Please design the threaded insert for the lower end of a cast-resin post in a 12 kV disconnector. There are twelve posts a switch, so 3600 inserts a year.

The resin is cast round the insert under pressure and must not get into its thread. The post is 130 mm high, 80 mm across at the foot and 64 mm across from 23 mm up. The insert lies on its axis and comes to the surface at the foot's face. A live insert comes down from the top to 88 mm above that face. Ours is earthed, so keep at least 40 mm of resin between them and 15 mm round the sides.

An M16 bolt holds the post to a steel rail and reaches 21 mm into the insert. In a fault it pulls with up to 6 kN. The bolt is tightened against the post's face, where resin alone would creep.

The insert must hold 6 kN in brittle resin and leave no sharp metal facing the live insert above. It is turned from brass bar, then tapped and knurled.

A neck 23 mm across comes to the surface, so the tightened bolt has brass to press against the rail. From 12 mm in, a 45 degree shoulder widens the body to 30 mm, and the resin under it keeps the insert from being pulled out. The shoulder covers 291 mm² seen endways, so 6 kN presses on the resin with 21 MPa, even without help from the knurl. Both its edges are rounded by 2 mm.

The M16 thread is 26 mm deep, 5 mm more than the bolt needs. Its hole is blind, with almost 6 mm of brass beyond the drill's point, so no resin can enter from the inner end. The mouth is open, so a screw in the mould must hold the neck's face tight against the mould's wall during casting.

At 42 mm long the insert leaves 46 mm of resin to the live one. Its inner end is rounded by 6 mm, because a sharp edge would concentrate the electric field there.

CAD program (OpenSCAD, mm):

```openscad
// Foot insert.

$fn = 96;

insert_d = 30;
insert_length = 42;
insert_end = 6;
insert_neck_d = 23;
insert_neck = 12;
foot_thread = [16, 26];  // thread, depth
edge_radius = 2;
pitch = [[4, 0.7], [6, 1], [8, 1.25], [10, 1.5], [12, 1.75], [16, 2]];
tap_drill = [[4, 3.3], [6, 5], [8, 6.8], [10, 8.5], [12, 10.2], [16, 14]];
eps = 0.01;

// Points of an arc about c, from angle a to angle b.
function arc(c, r, a, b) =
    let (n = ceil(abs(b - a) * $fn / 360))
    [for (i = [0 : n]) let (t = a + (b - a) * i / n) c + r * [cos(t), sin(t)]];

// The room of a blind tapped hole, from z = 0 downward, with its drilled end.
module tapped(thread, depth) {
    drilled = depth + 3 * lookup(thread, pitch);
    r = lookup(thread, tap_drill) / 2;
    rotate_extrude()
        polygon([
            [0, eps], [0, -drilled - 0.6 * r], [r, -drilled], [r, -depth],
            [thread / 2, -depth], [thread / 2, eps]
        ]);
}

// An insert without its hole. Only its neck comes to the surface; the round-ended body is anchored under the resin. Its knurl is not drawn.
module insert_body() {
    neck = insert_neck_d / 2;
    wide = insert_d / 2;
    shoulder = insert_neck + wide - neck;
    t = edge_radius * tan(45 / 2);  // from a 45 degree corner to the end of its fillet
    rotate_extrude()
        polygon(concat(
            [[0, 0], [neck, 0]],
            arc([neck + edge_radius, insert_neck - t], edge_radius, 180, 135),
            arc([wide - edge_radius, shoulder + t], edge_radius, -45, 0),
            arc([wide - insert_end, insert_length - insert_end], insert_end, 0, 90),
            [[0, insert_length]]
        ));
}

module insert(thread, depth) {
    difference() {
        insert_body();
        rotate([180, 0, 0]) tapped(thread, depth);
    }
}

insert(foot_thread[0], foot_thread[1]);
```
